Inner link of a SCARA robot, between two gear units 200 mm apart. Heights are from the base's top.

- Shoulder gear, from below: 84 mm ring, flange face at +26, twelve M3 on 76 mm.
- Elbow gear, from above: 74 mm ring, flange face at +19.5, eight M3 on 68 mm. Each gear has a 3 mm dowel.
- Service caps opposite the gears: 40 mm spigot at the shoulder, 32 mm at the elbow.
- The outer link's underside is at +42. Its 13 mm stop head, 79.7 mm from the elbow axis, reaches down to +25 and must be met at 146°.
- A 32 mm hose gland, 28 mm high, stands 89 mm behind the shoulder axis; the link swings ±142°.
- It carries the shoulder's M6 stop bolt at 76.3 mm radius, and screw targets for home switches 53.5 mm behind the shoulder and 51 mm inward of the elbow.
- Loads: 73 N m turning, up to about 100 N m bending.
- 1,200 a year.

Both gears have to sink into a link that fits between base and outer link, so depth is scarce: I use 28 mm, from +8 to +36. In so shallow a section stiffness must come from the material. Ductile iron is over twice as stiff as aluminium and takes the thin walls left round the gears, 3 mm at the shoulder and 2.5 mm at the elbow. It is sand cast with both seats, then milled all over.

Each gear's seat is bored together with its cap's spigot. The twelve shoulder bolts share the peak torque at 73 / (12 x 0.038) = 160 N each.

The hose gland sets the width. At the stop its centre lies 89 x sin 38° = 54.8 mm from the link's centreline. A waist 73 mm wide passes it with about 2 mm to spare.

The upper edges are rebated from +32, and the outer link's stop head meets the flank below. A small lug at the rear carries the shoulder's home target.

CAD program (FreeCAD, mm):

```python
"""First arm. z is the height above the table, and the base's top lies at z = 123; the shoulder's axis is at x = 0, the elbow's at x = -200."""

import math
import FreeCAD as App
import Part
from FreeCAD import Vector


def polar(r, angle, about=(0, 0)):
    return about[0] + r * math.cos(math.radians(angle)), about[1] + r * math.sin(math.radians(angle))


def circle_of(pcd, count, start=0):
    return [polar(pcd / 2, start + 360 * k / count) for k in range(count)]


def mirrored(point):
    """Where a hole of a part lies when the part is fitted upside down."""
    return point[0], -point[1]


ARM1 = 200
SHOULDER_STOP = 142
LEAD_IN = 0.5
CLEAR = {3: 3.4, 4: 4.5, 5: 5.5, 6: 6.6, 8: 9}
PITCH = {3: 0.5, 4: 0.7, 5: 0.8, 6: 1, 8: 1.25}
COUNTERBORE = {3: 6, 4: 8}
DRILL_POINT = 140
DOWEL = dict(tight=2.98)  # ISO 2338; tight in the made piece
GROOVES = {1: (1.5, 0.75), 1.5: (2, 1.15)}
GEAR20 = dict(spline_h=8, outer=84, outer_pcd=76, outer_bolts=12)
GEAR17 = dict(spline_h=6.5, outer=74, outer_pcd=68, outer_bolts=8, brim_ring=(60, 1))
BRIM_T = 2.5
GEAR_GAP = 0.5
RING_W = 15
RECESS_H = 2
for unit in (GEAR20, GEAR17):
    unit["height"] = unit["spline_h"] + RING_W + GEAR_GAP + BRIM_T
    unit["outer_holes"] = circle_of(unit["outer_pcd"], unit["outer_bolts"])
    unit["outer_dowel"] = polar(unit["outer_pcd"] / 2, 180 / unit["outer_bolts"])
BASE_HALF = 42
BASE_TOP = 123
SHOULDER_HOME_R = 53.5
ARM1_BOTTOM, ARM1_TOP, HUB_R, TIP_R = 131, 159, 45, 39.5
WAIST_X, WAIST_HALF, WAIST_BLEND = -60, 36.4, 200  # the waist stays 2 clear of the conduit gland on the shoulder's stops
TAIL_X, TAIL_BOTTOM = 12, 149
LUG_W, LUG_BLEND = 10, 4.5
REBATE_Z, SPINE_HALF, SPINE_BLEND, SPINE_EDGE, ELBOW_HOME_R = 155, 30, 30, 1, 51
CAP_THREAD = 5.8
OUTPUT_SINK = 3.5
SHOULDER_CAP = dict(recess=83, depth=5, spigot=40, o_ring=(43, 1.5))
ELBOW_CAP = dict(recess=54.6, depth=3, spigot=32, o_ring=(35, 1.5), holes=circle_of(45, 4))
SHOULDER_BUTT = dict(bolt=6, d=10, thread=12)
TAPER = math.degrees(math.asin(TIP_R / math.hypot(ARM1 + WAIST_X, WAIST_HALF)) - math.atan2(WAIST_HALF, ARM1 + WAIST_X))  # of the flank, from the elbow to the waist
SHOULDER_STOP_R = (BASE_HALF + SHOULDER_BUTT["d"] / 2) / math.sin(math.radians(SHOULDER_STOP))
SHOULDER_TARGET, ELBOW_TARGET = dict(at=(SHOULDER_HOME_R, 0), depth=8), dict(at=(ELBOW_HOME_R - ARM1, 0), depth=10)
SPARE_HOLE = dict(at=(-65, 0), depth=10)  # under the arm, closed by a screw
ARM2_BOTTOM = 165


def symmetric(start, *steps):
    """An outline that is symmetric about x, from its +y half: each step is (point, radius), 0 for a straight."""
    points = [start] + [point for point, radius in steps]
    radii = [radius for point, radius in steps]
    points += [(x, -y) for x, y in points[-2::-1]]
    radii += radii[::-1]
    edges = []
    for p, q, radius in zip(points, points[1:], radii):
        a, b = Vector(p[0], p[1], 0), Vector(q[0], q[1], 0)
        if radius:
            chord = b - a
            rise = math.copysign(abs(radius) - math.sqrt(radius**2 - chord.Length**2 / 4), radius)
            middle = (a + b) * 0.5 + Vector(-chord.y, chord.x, 0) * (rise / chord.Length)
            edges.append(Part.Arc(a, middle, b).toShape())
        else:
            edges.append(Part.makeLine(a, b))
    return Part.Face(Part.Wire(edges))


def slab(plan, z0, z1):
    return plan.translated(Vector(0, 0, z0)).extrude(Vector(0, 0, z1 - z0))


def rod(d, z0, z1, at=(0, 0)):
    return Part.makeCylinder(d / 2, abs(z1 - z0), Vector(at[0], at[1], min(z0, z1)))


def bore(d, z0, z1, at=((0, 0),)):
    return [rod(d, z0, z1, point) for point in at]


def cord_groove(o_ring, face, way, at=(0, 0)):
    """An O-ring's groove in a face; way is 1 if the metal lies above it."""
    middle, (width, depth) = sum(o_ring), GROOVES[o_ring[1]]
    end = face + way * depth
    return [rod(middle + width, face, end, at).cut(rod(middle - width, face, end, at))]


def seat(d, mouth, floor, at=(0, 0)):
    """A bore with a lead-in chamfer at its mouth."""
    way = math.copysign(1, floor - mouth)
    lead_in = Part.makeCone(d / 2 + LEAD_IN, d / 2, LEAD_IN, Vector(at[0], at[1], mouth), Vector(0, 0, way))
    return [rod(d, mouth, floor, at), lead_in]


def drilled_depth(size, depth):
    return depth + 3 * PITCH[size]


def tapped(size, mouth, depth, at):
    """Blind tapped holes, with the tap drill's run-on; a negative depth goes down."""
    way, core = math.copysign(1, depth), size - PITCH[size]
    end = mouth + way * drilled_depth(size, abs(depth))
    point = core / 2 / math.tan(math.radians(DRILL_POINT / 2))
    tools = []
    for x, y in at:
        tools += [rod(size, mouth, mouth + depth, (x, y)), rod(core, mouth, end, (x, y)),
                  Part.makeCone(core / 2, 0, point, Vector(x, y, end), Vector(0, 0, way))]
    return tools


def flank():
    """Tapers from both round ends to the waist."""
    waist = (WAIST_X, WAIST_HALF)
    reach = math.hypot(WAIST_X, WAIST_HALF)
    touch = math.degrees(math.atan2(WAIST_HALF, WAIST_X) - math.acos(HUB_R / reach))
    slope = touch - 90
    blend = WAIST_BLEND * math.tan(math.radians((TAPER + slope) / 2))
    return [(polar(TIP_R, 90 - TAPER, (-ARM1, 0)), TIP_R), (polar(blend, 180 - TAPER, waist), 0),
            (polar(blend, slope, waist), -WAIST_BLEND), (polar(HUB_R, touch), 0)]


def first_arm_plan():
    """The whole arm, with the hub drawn out behind."""
    return symmetric((-ARM1 - TIP_R, 0), *flank(), ((0, HUB_R), HUB_R), ((TAIL_X, HUB_R), 0), ((TAIL_X + HUB_R, 0), HUB_R))


def lug_plan():
    """The arm's lower part with the lug for the home target."""
    rise = LUG_W / 2 + LUG_BLEND
    x0, x1 = math.sqrt((HUB_R + LUG_BLEND) ** 2 - rise**2), TAIL_X + math.sqrt(HUB_R**2 - (LUG_W / 2) ** 2)
    return symmetric((-ARM1 - TIP_R, 0), *flank(), (polar(HUB_R, math.degrees(math.atan2(rise, x0))), HUB_R),
                     ((x0, LUG_W / 2), -LUG_BLEND), ((x1, LUG_W / 2), 0), ((TAIL_X + HUB_R, 0), HUB_R))


def spine_plan():
    """The top: the rebates along both upper edges leave a spine between the two round ends."""
    rise = SPINE_HALF + SPINE_BLEND
    x0, x1 = -ARM1 + math.sqrt((TIP_R + SPINE_BLEND) ** 2 - rise**2), -math.sqrt((HUB_R + SPINE_BLEND) ** 2 - rise**2)
    a, b = polar(TIP_R, math.degrees(math.atan2(rise, x0 + ARM1)), (-ARM1, 0)), polar(HUB_R, math.degrees(math.atan2(rise, x1)))
    return symmetric((-ARM1 - TIP_R, 0), (a, TIP_R), ((x0, SPINE_HALF), -SPINE_BLEND), ((x1, SPINE_HALF), 0), (b, -SPINE_BLEND),
                     ((0, HUB_R), HUB_R), ((TAIL_X, HUB_R), 0), ((TAIL_X + HUB_R, 0), HUB_R))


SHOULDER_BRIM, ELBOW_SPLINE = BASE_TOP + GEAR20["height"], ARM2_BOTTOM + RECESS_H
ELBOW_BRIM = ELBOW_SPLINE - GEAR17["height"]
ELBOW_AT = (-ARM1, 0)
ELBOW_BOLTS, ELBOW_DOWELS, ELBOW_CAP_SCREWS = ([(x - ARM1, y) for x, y in holes] for holes in (GEAR17["outer_holes"], [mirrored(GEAR17["outer_dowel"])], ELBOW_CAP["holes"]))
SHOULDER_CAP_SEAT, ELBOW_CAP_SEAT = ARM1_TOP - SHOULDER_CAP["depth"], ARM1_BOTTOM + ELBOW_CAP["depth"]

spine = slab(spine_plan(), REBATE_Z, ARM1_TOP).removeSplitter()
spine = spine.makeChamfer(SPINE_EDGE, [e for e in spine.Edges if e.CenterOfMass.z > ARM1_TOP - 0.01])
arm = spine.fuse(slab(first_arm_plan(), TAIL_BOTTOM, REBATE_Z))
arm = arm.fuse(slab(lug_plan(), ARM1_BOTTOM, TAIL_BOTTOM)).removeSplitter()

cuts = [
    # Shoulder: the gear from below, the cap from above
    *seat(GEAR20["outer"], ARM1_BOTTOM, SHOULDER_BRIM),
    *seat(SHOULDER_CAP["recess"], ARM1_TOP, SHOULDER_CAP_SEAT),
    *bore(SHOULDER_CAP["spigot"], ARM1_BOTTOM, ARM1_TOP),
    *cord_groove(SHOULDER_CAP["o_ring"], SHOULDER_CAP_SEAT, -1),
    *bore(CLEAR[3], ARM1_BOTTOM, ARM1_TOP, GEAR20["outer_holes"]),
    *bore(DOWEL["tight"], SHOULDER_BRIM, SHOULDER_CAP_SEAT, [GEAR20["outer_dowel"]]),
    # Elbow: the gear from above, its bolts and the cap from below
    *seat(GEAR17["outer"], ARM1_TOP, ELBOW_BRIM, ELBOW_AT),
    *cord_groove(GEAR17["brim_ring"], ELBOW_BRIM, -1, ELBOW_AT),
    *bore(DOWEL["tight"], ARM1_BOTTOM, ELBOW_BRIM, ELBOW_DOWELS),
    *bore(CLEAR[3], ARM1_BOTTOM, ARM1_TOP, ELBOW_BOLTS),
    *bore(COUNTERBORE[3], ARM1_BOTTOM, ARM1_BOTTOM + OUTPUT_SINK, ELBOW_BOLTS),
    *seat(ELBOW_CAP["recess"], ARM1_BOTTOM, ELBOW_CAP_SEAT, ELBOW_AT),
    *bore(ELBOW_CAP["spigot"], ARM1_BOTTOM, ARM1_TOP, [ELBOW_AT]),
    *cord_groove(ELBOW_CAP["o_ring"], ELBOW_CAP_SEAT, 1, ELBOW_AT),
    *tapped(3, ELBOW_CAP_SEAT, CAP_THREAD, ELBOW_CAP_SCREWS),
    # Hard stop, spare hole and the two home targets
    *tapped(SHOULDER_BUTT["bolt"], ARM1_BOTTOM, SHOULDER_BUTT["thread"], [(-SHOULDER_STOP_R, 0)]),
    *tapped(4, ARM1_BOTTOM, SPARE_HOLE["depth"], [SPARE_HOLE["at"]]),
    *tapped(3, ARM1_BOTTOM, SHOULDER_TARGET["depth"], [SHOULDER_TARGET["at"]]),
    *tapped(4, ARM1_TOP, -ELBOW_TARGET["depth"], [ELBOW_TARGET["at"]]),
]
for tool in cuts:
    arm = arm.cut(tool)

result = arm.removeSplitter()
Part.show(result)
```
